A housing is needed on top of a servo motor, to carry the power receptacle and store its leads. Datum: flat top of the frame; y toward the shaft end, z up.

- Frame: M4 threads at x ±28.5, y 8.5 and −15.5. The flat is 74 wide and ends at y −23.5.
- Gasket: 45 square, 1.1 thick, centred on the datum, with a rim of about 3.
- Receptacle: 41 square flange on a 0.5 gasket, M3 screws on a 31.75 square, body 31.6 across. Body and solder cups reach 11 below the flange.
- Four leads of 2.4 diameter, each with 90 mm coiled inside.
- Receptacle seat at most 28.5 above the frame: the frame is 130 high, the receptacle with its gasket adds 22.5, and the motor may be 181 high in all.
- Must conduct earth from the frame to the receptacle, and keep out hose water.
- 10,000 a year.

A380 die casting suits a thin conducting shell at 10,000 a year. The outside tapers from 45 square at the foot to 41.5 at the top, just enough for the flange, and the inside follows it, so the 3 mm walls stay even and both leave the die.

At 28.5 high, the room under the 4 mm roof is 24.5. The solder cups take part of that, and the leads coil flat round and beneath them. The port is 32 for the 31.6 body. Four bosses in the upper corners give the M3 threads their depth, since the roof alone is too thin.

Two ears, 5 thick and 68 across, take the M4 screws outside the sealed area. They stand directly on the frame. Between them the foot is cut back by 0.8, so the gasket is squeezed by 27% however hard the screws are tightened.

The part in CadQuery (millimetres):

```python
"""Power box."""

from math import degrees, radians, tan
import cadquery as cq

STOCK = 0.5  # left on castings where they are machined
CORE_DRAFT = 3
CLEARANCE = {2.5: 2.9, 3: 3.4, 4: 4.5, 5: 5.5}
PITCH = {2.5: 0.45, 3: 0.5, 4: 0.7, 5: 0.8}
ROOT_RADIUS = 0.6
BOX_FOOT = 45
BOX_TOP = 41.5
BOX_HEIGHT = 28.5
BOX_CORNER = 3
EAR_SPAN, EAR_LENGTH, EAR_MIDDLE, EAR, EAR_BLEND = 68, 37, -3.5, 5, 0.8
EAR_SCREW_X, EAR_SCREW_PITCH = 28.5, 24
BOX_WALL, BOX_ROOF, POWER_PORT = 3, 4, 32
GASKET_SEAT = 0.8
GASKET_SEAT_WIDTH = BOX_FOOT + 1
POWER_HOLES = 31.75


def mirrored(x, y):
    return [(x, y), (-x, y), (-x, -y), (x, -y)]


def slope(height, angle):
    return height * tan(radians(angle))


EAR_SCREWS = [(x, EAR_MIDDLE + y) for x, y in mirrored(EAR_SCREW_X, EAR_SCREW_PITCH / 2)]
POWER_SCREWS = mirrored(POWER_HOLES / 2, POWER_HOLES / 2)
POWER_TAP = (3, 7.5, 9)


def rounded(width, length, radius):
    """A rectangle with rounded corners."""
    return cq.Sketch().rect(width, length).vertices().fillet(radius).reset()


def tapped(size, thread, drilled):
    """A blind tapped hole that runs down from z = 0."""
    core = (size - PITCH[size]) / 2
    return (
        cq.Workplane("XZ")
        .polyline([(0, 0), (size / 2, 0), (size / 2, -thread), (core, -thread), (core, -drilled), (0, -drilled - slope(core, 20))])
        .close()
        .revolve(360, (0, 0, 0), (0, 1, 0))
    )


def cast_power_box():
    taper = degrees((BOX_FOOT - BOX_TOP) / 2 / BOX_HEIGHT)
    inside, ceiling = BOX_FOOT - 2 * BOX_WALL, BOX_HEIGHT - BOX_ROOF
    foot = cq.Workplane("XY", origin=(0, 0, -STOCK))
    body = foot.placeSketch(rounded(BOX_FOOT, BOX_FOOT, BOX_CORNER + 1)).extrude(BOX_HEIGHT + 2 * STOCK, taper=taper)
    ears = (
        cq.Workplane("XY", origin=(0, EAR_MIDDLE, -STOCK))
        .placeSketch(rounded(EAR_SPAN, EAR_LENGTH, 2))
        .extrude(EAR + STOCK, taper=taper)
    )
    # Each ear blends into the wall
    body = (
        body.union(ears)
        .edges("|Y")
        .edges(cq.selectors.BoxSelector((-BOX_FOOT / 2, -BOX_FOOT, EAR - 0.01), (BOX_FOOT / 2, BOX_FOOT, EAR + 0.01)))
        .fillet(EAR_BLEND)
    )
    # Room for the leads, with a boss in each upper corner
    room = foot.placeSketch(rounded(inside, inside, BOX_CORNER)).extrude(ceiling + STOCK, taper=taper)
    body = (
        body.cut(room)
        .edges(cq.selectors.BoxSelector((-BOX_FOOT, -BOX_FOOT, ceiling - 0.01), (BOX_FOOT, BOX_FOOT, ceiling + 0.01)))
        .fillet(ROOT_RADIUS)
    )
    boss = cq.Workplane("XY").placeSketch(rounded(7, 7, 2.8)).extrude(-7.5, taper=CORE_DRAFT)
    for x, y in mirrored((POWER_HOLES + 0.5) / 2, (POWER_HOLES + 0.5) / 2):
        body = body.union(boss.translate((x, y, ceiling)))
    port = cq.Solid.makeCone(POWER_PORT / 2, POWER_PORT / 2 + 0.4, BOX_ROOF + STOCK, cq.Vector(0, 0, ceiling))
    return body.cut(cq.Workplane(obj=port))


UP = (True, True, False)

box = cast_power_box().intersect(cq.Workplane("XY").box(2 * EAR_SPAN, 2 * EAR_SPAN, BOX_HEIGHT, centered=UP))
# The ears stand on the frame, and the gasket is squeezed by 27% in the step between them
box = box.cut(cq.Workplane("XY").box(GASKET_SEAT_WIDTH, 2 * BOX_FOOT, GASKET_SEAT, centered=UP))
box = box.cut(cq.Workplane("XY", origin=(0, 0, -EAR)).pushPoints(EAR_SCREWS).circle(CLEARANCE[4] / 2).extrude(3 * EAR))
for x, y in POWER_SCREWS:
    box = box.cut(tapped(*POWER_TAP).translate((x, y, BOX_HEIGHT)))

result = box
```
